A wheel carries the outer end of a steel beam. Its axle housing sits above the beam, in an upright end plate. A pair of these parts stiffens that plate.

Datum: the end plate's inner face, the beam's top and the beam's centre plane.
- Beam top flange: 103 mm wide. The end plate is welded across its end.
- End plate: 120 mm wide, 8 mm thick, rising 160 mm.
- Axle housing: 50 mm across, its axis 85 mm up on the centre plane, reaching 55 mm inward.
- Wheel load: up to 7 kN upward, 87 mm outside the inner face.
- Just above the beam, trolley frames come to within 85 mm of the inner face.
- On one side, a trolley's motor bracket comes to within 49 mm of that face. Its lower part lies 31 mm or more above the beam's top and 53 mm or more from the centre plane; from 126 mm up it reaches across the beam.
- Damp air; painted with the beam.
- Two per machine, 300 a year.

The wheel's overhang bends the end plate with 7 kN × 87 mm = 609 N m. The plate alone, 120 × 8 mm, would see 476 MPa at the beam's top, beyond the yield of S355.

Two upright triangles of 8 mm S355, one on each side of the housing, take that moment into the flange. Level with the housing's underside each is still 37 mm deep. Without help from the end plate, the load's lever runs to the middle of that depth: 87 + 18.5 = 105.5 mm, or 739 N m. The pair then bends at 202 MPa and is pulled at 12 MPa, 214 MPa in all, still below the yield of 355 MPa.

Each is 125 mm high, 15 mm past the housing's top, and runs 60 mm along the beam, which leaves 25 mm to the trolley frames. The two stand with their middles 36 mm to either side of the centre plane, so the motor bracket passes 13 mm beside the nearer one. The inner corner is cut off by 6 mm to clear the weld between beam and end plate. The tips end 8 mm wide instead of in a point, so there is metal to weld. They are flat laser blanks, the same for both sides.

The model, in OpenSCAD:

```openscad
// Housing gusset.
//
// x = 0 is the end plate's inner face, and y is up from the beam's top.
// z = 0 is the gusset's own middle, which stands 36 mm from the beam's centre plane.

$fn = 96;

BEAM_START = 125;
BEAM_L = 6110;
BEAM_END = BEAM_START + BEAM_L;
GUSSET_T = 8;
GUSSET_TOE = 6175;
GUSSET_H = 125;

// one on each side of the axle's housing; x runs along the beam, from the end plate
module gusset() {
    linear_extrude(GUSSET_T, center = true)
        polygon([
            [GUSSET_TOE - BEAM_END, 0],
            [-6, 0],
            [0, 6],
            [0, GUSSET_H],
            [-8, GUSSET_H],
            [GUSSET_TOE - BEAM_END, 8]
        ]);
}

gusset();
```
